A 400 W servomotor drives a robot's forearm by a toothed belt and must be movable to tension it. Please design what holds the motor on the housing.

All sizes are from the motor's axis. The motor's face is 60 mm square, with a 50 mm spigot 3 mm long and four holes for M5 on a 70 mm circle; its screws come from the motor's side and reach 5 mm past its flange. The housing has a faced pad 100 × 74 mm with a 62 mm hole in the middle for the pulley, and two M5 threads, 43 mm either side on the pad's long centre line. The belt pulls square to that line, with about 150 N. Tensioning takes 2 mm each way.

The motor sits in the open, among spatter and dust, at 5 to 45 °C. Quantity: 600 a year.

The motor has to slide on the pad and then stay put, which a flat plate with two slots does. It is 6.35 mm S235, laser cut, then drilled and tapped, and zinc plated.

The plate covers the 100 × 74 mm pad and closes the 62 mm pulley hole with 6 mm of lap at its narrowest, or 4 mm when fully shifted. A 50.4 mm bore centres the motor's spigot. The four M5 threads are in the plate itself, and its thickness takes the full 5 mm of screw.

The slots are 5.5 mm wide and give 2 mm of movement each way along the belt's pull. At 43 mm from the axis their screw heads clear the motor's 60 mm body by almost 9 mm, so a key reaches them with the motor in place. Two M5 screws at 5 kN each hold about 1.5 kN by friction, ten times the belt's 150 N.

CAD program (CadQuery, mm):

```python
"""A4 motor plate."""

import cadquery as cq

CLEAR = {3: 3.4, 4: 4.5, 5: 5.5, 6: 6.6, 8: 9, 10: 11}
HOLDER_PLATE = 6.35
PLATE_SLOT = 4
A4_MOTOR_PLATE = (100, 74, 28)

length, width, r = A4_MOTOR_PLATE
spigot, circle, m = 50, 70, 5
bore = spigot + 0.4

plate = (
    cq.Workplane("XY")
    .rect(length, width)
    .extrude(HOLDER_PLATE)
    .edges("|Z")
    .fillet(r)
)

# The bore for the motor's spigot and the threads that its screws go into
holes = (
    cq.Workplane("XY")
    .circle(bore / 2)
    .extrude(HOLDER_PLATE)
    .polarArray(circle / 2, 45, 360, 4)
    .circle(m / 2)
    .extrude(HOLDER_PLATE)
)

# Long holes that let a motor move to tension its belt.
slots = (
    cq.Workplane("XY")
    .pushPoints([(s * 43, 0) for s in (-1, 1)])
    .slot2D(PLATE_SLOT + CLEAR[m], CLEAR[m], 90)
    .extrude(HOLDER_PLATE)
)

result = plate.cut(holes).cut(slots)
```
